A plate with switchgear, 5 kg in all, hangs upright in a bay between two 1 mm stainless steel walls whose inner faces are 359 mm to either side of the bay's centre. The bracket joins the plate to one wall, and the same piece should serve the other wall. The plate's four M5 screws are 308 mm from the centre and 60 mm above and below it. They are driven from the front, and nobody can reach behind the plate. A fitter pushes on the plate with up to 100 N when plugging in wires. Indoor air, up to 85% humidity; 600 a year.

An angle is enough: one leg welded to the wall, the other behind the plate.

The welded flange is 20 mm wide. The other leg reaches from the wall to 295 mm from the centre, 13 mm past the screws. It has two 6.4 mm holes for M5 clinch nuts, so the screws go in from the front with nothing to hold behind.

The height is 160 mm, 20 mm beyond each screw. If the fitter pushes near one end, that bracket takes almost all of the 100 N, 51 mm from the wall. That is 5,100 N·mm on a section of 160 × 1.5² / 6 = 60 mm³, or 85 MPa, so 1.5 mm sheet stays well below yield.

Because the holes are symmetrical about mid-height, the bracket turned over fits the opposite wall. It is stainless 304, laser-cut with one fold, and welds to a stainless wall without a finish to repair.

The part in build123d (millimetres):

```python
"""Plate bracket."""

from functools import reduce
from itertools import product as combinations
from operator import mul
from build123d import *

SHEET = 1
STIFF = 1.5
FLANGE = 20
CLINCH = {4: (5.4, 7.9, 2), 5: (6.4, 8.7, 2), 6: (8.7, 11, 4)}  # clinch nuts: hole, body, height
BAY = 360
CONTROL_SCREWS = [(x, y) for x in (-308, 308) for y in (-60, 60)]
BRACKET_Y, BRACKET_H = 295, 160  # free edge and height of the plate's brackets


def wall(x=0, y=0, z=0):
    """A frame on a plane parallel to the switchgear plate: X along y, Y up, Z toward the back of the bay."""
    return Pos(x, y, z) * Plane.YZ.location


def spots(points, z=0):
    return [Pos(x, y, z) for x, y in points]


def places(*levels):
    """Every chain of one location from each level; a level is a location or a list of them."""
    return [reduce(mul, chain) for chain in combinations(*(v if isinstance(v, list) else [v] for v in levels))]


SAME = Pos()
CUT = Mode.SUBTRACT


def both(half):
    return -half, half


def holes(frame, points, d, depth=4):
    """Round holes at points of a frame, reaching depth to either side of it."""
    with Locations(*places(frame, spots(points))):
        Cylinder(d / 2, 2 * depth, mode=CUT)


def folded(path, t, radii=None):
    """The section of a folded sheet that lies to the left of path. radii: inside, one for each corner."""
    points = [Vector(*p) for p in path]
    ways = [(b - a).normalized() for a, b in zip(points, points[1:])]
    lefts = [Vector(-w.Y, w.X) for w in ways]
    other = [p + (a + b) * (t / (1 + a.dot(b))) for p, a, b in zip(points, lefts[:1] + lefts, lefts + lefts[-1:])]
    with BuildSketch() as section:
        Polygon(*points, *reversed(other), align=None)
        for k, r in enumerate(radii or [t] * (len(path) - 2), 1):
            turns_left = ways[k - 1].cross(ways[k]).Z > 0
            for corner, outside in ((points[k], turns_left), (other[k], not turns_left)):
                fillet(section.vertices().sort_by_distance(corner)[0], r + t * outside)
    return section.sketch


def fold(frame, path, t, span, radii=None):
    """A folded sheet: its section lies in the frame's XY and runs over span along the frame's Z."""
    extrude(frame * Pos(0, 0, span[0]) * folded(path, t, radii), span[1] - span[0], dir=Plane(frame).z_dir)


with BuildPart() as sheet:
    fold(SAME, [(0, -BRACKET_Y), (0, SHEET - BAY), (FLANGE, SHEET - BAY)], STIFF, both(BRACKET_H / 2))
    holes(wall(), [(y, z) for y, z in CONTROL_SCREWS if y < 0], CLINCH[5][0])

result = sheet.part
```
